Two ties join the left and right landing legs of a spraying drone, front and rear, and carry a plate with the pump. This is one tie.

Measured from its middle, along its own axis:
- Legs: aluminium tube, 16 mm outside, their centre lines crossing the tie's axis at +168.6 and -168.6 mm. Both lean outward toward the ground, 6.7 degrees from square.
- Pump plate: 84 mm wide, resting across the middle; pump and mounts weigh about 0.4 kg.
- Worst load: the craft's 239 N on one ground contact, which puts up to 12 N m into either end.
- The joints to legs and plate are permanent, and fertiliser water reaches them.
- Clear space round the tie: 25 mm diameter beyond the plate, except at the rear tie, where the pump's cable runs alongside and its 11 mm connector is tied against the tube.

Yearly need: 200.

I weld this tie to the legs, so it has to be of a weldable alloy and strong enough when softened. It is 6061 tube, 15 mm outside with a 1.5 mm wall. Its section modulus is 196 mm³, so 12 N m gives 61 MPa, against about 115 MPa beside a weld.

At 15 mm it is slightly thinner than the 16 mm leg. Each end can then be coped to a saddle that meets the leg nearly all round, and the weld closes the rest. The copes follow the 6.7 degree lean. The blank is sawn 4 mm short of each leg's centre line, which takes off the thin horns that a full cope would leave.

With both ends closed, trapped air would blow through the last of the weld. A 3 mm vent, 84 mm from the middle on the underside, lets it out.

The tube is sawn and coped from stock and powder-coated after welding.

The model, in CadQuery:

```python
"""Cross tube. Its middle is the origin; z runs up in the plane of the two legs, 38 degrees from upright, so the vent faces down and away from the pump."""

import math
import cadquery as cq

POST_OUT = 154
POST_SIDE = 58
LEG_D = 16
KNEE_Z = 331
LEG_LEAN = 8.5
LEG_SPLAY = 37.5
RAIL_D = 15
RAIL_WALL = 1.5
CROSS_Z = 233
COPE_SHORT = 4
WELD_VENT_D = 3


def sin(a):
    return math.sin(math.radians(a))


def cos(a):
    return math.cos(math.radians(a))


LEG_DOWN = cq.Vector(sin(LEG_LEAN), 0, -cos(LEG_LEAN))
LEG_WAY = LEG_DOWN * cos(LEG_SPLAY) + cq.Vector(0, sin(LEG_SPLAY), 0)


def leg_point(z):
    """Where the front right leg's centre line is at the height z."""
    return cq.Vector(POST_OUT, POST_SIDE, KNEE_Z) + LEG_WAY * ((z - KNEE_Z) / LEG_WAY.z)


def coped_tube(reach, way):
    """A tube along x, each end coped to a leg that crosses its axis at reach; way is the leg's direction at +x."""
    tube = (
        cq.Workplane("YZ")
        .circle(RAIL_D / 2)
        .circle(RAIL_D / 2 - RAIL_WALL)
        .extrude(reach - COPE_SHORT, both=True)
    )
    for s in (1, -1):
        along = cq.Vector(s * way.x, way.y, way.z)
        leg = (
            cq.Workplane(cq.Plane(origin=(s * reach, 0, 0), xDir=(0, 1, 0), normal=along))
            .circle(LEG_D / 2)
            .extrude(2 * LEG_D, both=True)
        )
        tube = tube.cut(leg)
    vent = (
        cq.Workplane("XY", origin=(reach / 2, 0, -RAIL_D / 2))
        .circle(WELD_VENT_D / 2)
        .extrude(RAIL_D / 2)
    )
    return tube.cut(vent)


CROSS_COPE = (leg_point(CROSS_Z).x, cq.Vector(LEG_WAY.x, 0, -math.hypot(LEG_WAY.y, LEG_WAY.z)))

result = coped_tube(*CROSS_COPE)
```
